- Closes a toy car's gear motor and sets the distance between its output shaft and the rear axle.
- Datum: the can's axis, at the cover's outer face. x runs toward the axle and z into the can.
- Can: bore 31 mm, outside 32.6 mm, rim at z = 2.9 mm.
- Output bush: 8 mm across, 6 mm long, at x = −3, from z = 0.
- Rear axle: 4 mm, at x = 29.8. It is pushed in from the can's side. The distance to the bush must hold within 0.3 mm.
- A gear on each of these two shafts has its face at z = −1.5.
- Gear pin: 2 mm across, 12 ±0.5 mm long, at x = 7. Its far seat ends at z = 15.2.
- ABS frame: two dowels 3.2 mm across at x = 2.5, y = ±11, ending at z = 2.5.
- Gears inside start at z = 5.9.
- About 1 N from the teeth; 5 to 60 °C; 10,000 a year.

One piece should hold both shafts, so that nothing a child screws together can change their distance. The 2.5 mm flange therefore runs out past the can into an eye. Its bore of 4.6 mm gives the axle 0.3 mm of play all round, and a countersink on the can's side leads the axle in.

With this many seats on one part, moulding is the natural process. ABS cements well to the ABS frame.

- A skirt of 30.75 mm centres the cover in the can.
- The bush is pressed into 7.92 mm and stops on a lip with a 6 mm hole. Only the deepest 2.8 mm is straight; the rest has draft.
- The pin's hole ends at z = 2.5, which leaves 12.7 mm of room. The longest pin, 12.5 mm, cannot hold the cover open.
- Outside, bosses of 1.3 and 1.2 mm leave 0.2 mm to the output gear and 0.3 mm to the axle gear. The gears touch there and not at their rims.

The model, in CadQuery:

```python
"""Gear cover. It runs out into an eye round the rear axle, so that one piece sets the axes of both outer gears, on output shaft and axle."""

from math import acos, cos, degrees, radians, sin, tan
import cadquery as cq

SHEET = 0.8
END_PLAY = 0.6
MODULE = 1
DRIVE_TEETH = 25
AXLE_TEETH = 40
MESH_PLAY = 0.3
GEAR_BOSS_D = 9.6
GEAR_GAP = 1.5  # from the outer gears' rims to the gear cover
PRESS = 0.08  # interference of a knurl or bush in plastic
LAND = 2.8  # of a moulded seat is straight; the rest has draft
CAN_BORE = 31
CAN_D = CAN_BORE + 2 * SHEET
OUTPUT_X = -3  # motor and output shaft stand in line, off the can's axis
FINE_MODULE = 0.5
PINION_TEETH = 10
WHEEL_TEETH = 30
CLUSTER_X = OUTPUT_X + FINE_MODULE * (PINION_TEETH + WHEEL_TEETH) / 2
PLAY = 0.2  # along the shafts
COVER_T, COVER_SKIRT, COVER_WALL = 2.5, 3, 1.5
EYE_BORE = 4.6  # the cover's eye round the rear axle keeps the outer gears' centres within 0.3
SPIGOT_D = CAN_BORE - 0.25  # of cover and frame in the can
BUSH_D, BUSH_BORE, BUSH_L = 8, 4, 6
OUTPUT_WHEEL_Z = BUSH_L + PLAY
CLUSTER_Z = OUTPUT_WHEEL_Z - 0.3
PIN_L = 12
PIN_Z = 3.2
PIN_HOLE = 2.05
PIN_ROOM = 12.7  # between its holes' floors; it takes the longest pin of ISO 2338
PILLAR_D = 4.4
FRONT_PILLARS = [(2.5, 11), (2.5, -11)]
DOWEL_D, DOWEL_DEPTH = 3.2, 3  # the front pillars' ends, cemented into the cover


def polar(radius, angle, centre=(0, 0)):
    return centre[0] + radius * cos(radians(angle)), centre[1] + radius * sin(radians(angle))


CENTRES = MODULE * (DRIVE_TEETH + AXLE_TEETH) / 2 + MESH_PLAY
EYE_X = OUTPUT_X + CENTRES


def peg(spots, tip_d, z_tip, z_root, taper=0.5):
    """Round pegs or core pins along z that thicken from tip to root."""
    length = abs(z_root - z_tip)
    root_d = tip_d + 2 * length * tan(radians(taper))
    cone = cq.Solid.makeCone(
        tip_d / 2, root_d / 2, length, cq.Vector(0, 0, z_tip), cq.Vector(0, 0, z_root - z_tip)
    )
    return cq.Workplane("XY").pushPoints(spots).eachpoint(lambda loc: cone.moved(loc))


flank = degrees(acos((CAN_D - GEAR_BOSS_D) / 2 / EYE_X))
eye = (EYE_X, 0)

spigot = (
    cq.Workplane("XY", origin=(0, 0, COVER_T))
    .circle(SPIGOT_D / 2)
    .extrude(COVER_SKIRT)
    .faces(">Z")
    .edges()
    .chamfer(0.4)
)

cover = (
    cq.Workplane("XY")
    .moveTo(*polar(CAN_D / 2, flank))
    .threePointArc(polar(CAN_D / 2, 180), polar(CAN_D / 2, -flank))
    .lineTo(*polar(GEAR_BOSS_D / 2, -flank, eye))
    .threePointArc(polar(GEAR_BOSS_D / 2, 0, eye), polar(GEAR_BOSS_D / 2, flank, eye))
    .close()
    .extrude(COVER_T)
    .faces("<Z")
    .edges()
    .fillet(0.8)
    .union(peg([(OUTPUT_X, 0)], BUSH_D + 2 * COVER_WALL, PLAY - GEAR_GAP, 0, 3))  # the drive gear's boss runs against it
    .union(peg([eye], EYE_BORE + 2 * COVER_WALL, END_PLAY / 2 - GEAR_GAP, 0, 3))  # and the axle gear's against this
    .faces(">Z")
    .workplane(origin=(EYE_X, 0, COVER_T))
    .cskHole(EYE_BORE, EYE_BORE + 0.8, 90)
    .union(spigot)
    .cut(peg([(0, 0)], SPIGOT_D - 2 * COVER_WALL, COVER_T, COVER_T + COVER_SKIRT, 1))
    .union(peg([(OUTPUT_X, 0)], BUSH_D + 2 * COVER_WALL, BUSH_L - PLAY, COVER_T, 1))
    .union(peg([(CLUSTER_X, 0)], PILLAR_D, CLUSTER_Z - PLAY, COVER_T, 1))
    .union(peg(FRONT_PILLARS, DOWEL_D + 2 * COVER_WALL, COVER_T + DOWEL_DEPTH, COVER_T, 1))
)

bush_axis = cq.Workplane("XY", origin=(OUTPUT_X, 0, 0))
pin_floor = cq.Workplane("XY", origin=(CLUSTER_X, 0, PIN_Z + PIN_L - PIN_ROOM))
result = (
    cover.cut(bush_axis.circle((BUSH_D - PRESS) / 2).extrude(LAND))
    .cut(cq.Workplane("XY", origin=(OUTPUT_X, 0, 0)).circle((BUSH_BORE + BUSH_D) / 4).extrude(2 * BUSH_L, both=True))
    .cut(peg([(OUTPUT_X, 0)], BUSH_D - PRESS, LAND, BUSH_L, 1))
    .cut(pin_floor.circle(PIN_HOLE / 2).extrude(PIN_L))
    .cut(peg(FRONT_PILLARS, DOWEL_D + 0.1, COVER_T, COVER_T + DOWEL_DEPTH))
)
```
